Inside a school quadcopter, this plate closes the arm clamps from above and carries the electronics, about 0.2 kg, through 3 g landings. Datum: centre, nose to -y, mm.
- M3 bolts to the clamps: (±53.4, ±73.9), (±58.3, ±37.8).
- Other clamp bolts, with 7 mm washers, at (±73.9, ±53.4), (±37.8, ±58.3): they stay tight when this plate is lifted.
- Clamp keys, 3 mm, 77.7 out on each 45° arm line, 6 anticlockwise. Arms slide out singly.
- Flight controller on a foam pad, 45 x 95, central.
- Computer posts: M3 at (-56 ±17, 5 ±26).
- Buzzer, 22 mm across, on foam tape under the computer at (-56, 5).
- Regulator board, which runs warm: M2.5 at (57 ±16, ±23).
- Wire bundles rise at (0, ±60); supply leads pass a 15 mm grommet at (36, -35).
- Surrounding shell: 181.8 x 158.8 inside, 195.8 between opposite 45° corner walls, with bosses reaching in to x = ±84.5. The receiver's lead, 1.6 mm thick, runs up inside it at (86.5, -27).

At 3 g the electronics press with only 0.2 x 9.81 x 3 = 6 N. Taken midway between clamp bolts 117 mm apart, that bends the plate with 6 x 117 / 4 = 176 N mm. The 39 mm of metal left across the middle has a section modulus of 39 x 1.2² / 6 = 9.4 mm³, so the stress is 19 MPa. 7075-T6 yields near 500 MPa, so 1.2 mm sheet is enough. It is 7075-T6, laser-cut, tumbled and anodised.

The plate must lift off while the arms stay bolted. Eight holes are therefore opened to 7.6 mm, which pass the 7 mm washers and the screw heads; the other eight are 3.2 mm and hold the plate. Slots for the clamp keys run out to the edge, so one arm can slide away with the plate in place.

The outline is an octagon cut to 166 mm wide, which leaves 1.5 mm to the shell's bosses. Two slots, 58 x 22 mm, let plugs and wire bundles through fore and aft. A 40 x 36 mm window under the regulator lets air reach its underside. Further openings lie under the foam pad and the computer.

The part in CadQuery (millimetres):

```python
"""Upper plate."""

import math
import cadquery as cq


def sin(angle):
    return math.sin(math.radians(angle))


def cos(angle):
    return math.cos(math.radians(angle))


SIDES = (-1, 1)
CLEAR = {2: 2.2, 2.5: 2.7, 3: 3.2}  # screw: clearance hole, ISO 273 fine
DIHEDRAL = 5
ARM_ANGLES = (225, 315, 45, 135)  # front right, front left, rear left, rear right
BODY_W, BODY_L, BODY_D = 185, 162, 199  # over the side, the front and rear, and the corner walls
UPPER_T = 1.2
CLAMP_R = 79
CLAMP_L = 30
CLAMP_LUG_D = 8
CLAMP_SCREW_X, CLAMP_SCREW_Y = (CLAMP_L - CLAMP_LUG_D) / 2, 14.5
CLAMP_SCREWS = [(x * CLAMP_SCREW_X, y * CLAMP_SCREW_Y) for x in SIDES for y in SIDES]
KEY_Y = 6
KEY_SLOT_W = 3.3
HEAD_HOLE = 7.6
UPPER_INSET, UPPER_W = 3.5, 166  # the shell's bosses and the receiver's lead pass its sides
TUBE_H = 30
TUBE_WALL = 1
PAD_WINDOW = (26, 72)
DECK_AT = (-56, 5)
DECK_W = 56
DECK_L = 86
DECK_POSTS = [(x * 17, y * 26) for x in SIDES for y in SIDES]
REGULATOR_AT = (57, 0)
REGULATOR_HOLES = [(x * 16, y * 23) for x in SIDES for y in SIDES]
WIRE_SLOT_Y, WIRE_SLOT_L, WIRE_SLOT_W = 60, 58, 22
FEED_HOLE = (36, -35)
GROMMET_HOLE = 15


def turned(points, angle):
    """Points in the plane, turned about the origin."""
    return [(x * cos(angle) - y * sin(angle), x * sin(angle) + y * cos(angle)) for x, y in points]


def moved(points, by):
    return [(x + by[0], y + by[1]) for x, y in points]


def mirrored(points):
    """A whole outline from its half at +y."""
    return [(x, -y) for x, y in points] + points[::-1]


def octagon(inset):
    """The body's plan, inset from the shell's foot."""
    x, y, d = BODY_W / 2 - inset, BODY_L / 2 - inset, (BODY_D / 2 - inset) * math.sqrt(2)
    return mirrored([(-x, d - x), (y - d, y), (d - y, y), (x, d - x)])


CLAMP_PEG_X = (TUBE_H - TUBE_WALL) / 2 * sin(DIHEDRAL)
CLAMP_HOLES = [p for a in ARM_ANGLES for p in turned(moved(CLAMP_SCREWS, (CLAMP_R, 0)), a)]
ARM_BOLTS = [(x, y) for x, y in CLAMP_HOLES if (math.hypot(x, y) > CLAMP_R) == (abs(x) > abs(y))]
COVERED_BOLTS = [(x, y) for x, y in CLAMP_HOLES if abs(x - DECK_AT[0]) < DECK_W / 2 and abs(y - DECK_AT[1]) < (DECK_L + HEAD_HOLE) / 2]
PLATE_BOLTS = [p for p in CLAMP_HOLES if p not in ARM_BOLTS + COVERED_BOLTS]
REGULATOR_WINDOW = (40, 36)
DECK_WINDOW = (42, 11)
CLAMP_WINDOW, CLAMP_WINDOW_X, AIR_HOLES = (9, 18), -8, [(36, 36), (-33, -37)]


def window(size, corner, at=(0, 0)):
    """A cutter for a window with rounded corners."""
    return cq.Workplane("XY", origin=(*at, 0)).rect(*size).extrude(UPPER_T).edges("|Z").fillet(corner)


def clamp_cutouts(key_r):
    """The slots for the clamps' keys, which run out to the edge so that one arm draws out alone, and a window inside each clamp's foot."""
    slot = (
        cq.Workplane("XY", origin=(key_r + CLAMP_L / 2, KEY_Y, 0))
        .slot2D(CLAMP_L + KEY_SLOT_W, KEY_SLOT_W)
        .extrude(UPPER_T)
    )
    foot = window(CLAMP_WINDOW, 3, (key_r + CLAMP_WINDOW_X, 0))
    cutouts = cq.Workplane("XY")
    for a in ARM_ANGLES:
        for cutter in (slot, foot):
            cutouts = cutouts.add(cutter.rotate((0, 0, 0), (0, 0, 1), a))
    return cutouts


result = (
    cq.Workplane("XY")
    .polyline(octagon(UPPER_INSET))
    .close()
    .extrude(UPPER_T)
    .intersect(cq.Workplane("XY").rect(UPPER_W, BODY_L).extrude(UPPER_T))
    .edges("|Z")
    .fillet(4)
    .cut(clamp_cutouts(CLAMP_R - CLAMP_PEG_X))
    .pushPoints([(0, s * WIRE_SLOT_Y) for s in SIDES])
    .slot2D(WIRE_SLOT_L, WIRE_SLOT_W)
    .cutThruAll()
    .cut(window(REGULATOR_WINDOW, 5, REGULATOR_AT))
    .cut(window(PAD_WINDOW, 5))
    .pushPoints(moved([(s * DECK_POSTS[-1][0], 0) for s in SIDES], DECK_AT))
    .slot2D(*DECK_WINDOW, 90)
    .cutThruAll()
    .pushPoints([FEED_HOLE, *AIR_HOLES])
    .circle(GROMMET_HOLE / 2)
    .cutThruAll()
    .pushPoints(ARM_BOLTS)
    .circle(HEAD_HOLE / 2)
    .cutThruAll()
    .pushPoints(PLATE_BOLTS + COVERED_BOLTS + moved(DECK_POSTS, DECK_AT))
    .circle(CLEAR[3] / 2)
    .cutThruAll()
    .pushPoints(moved(REGULATOR_HOLES, REGULATOR_AT))
    .circle(CLEAR[2.5] / 2)
    .cutThruAll()
)
```
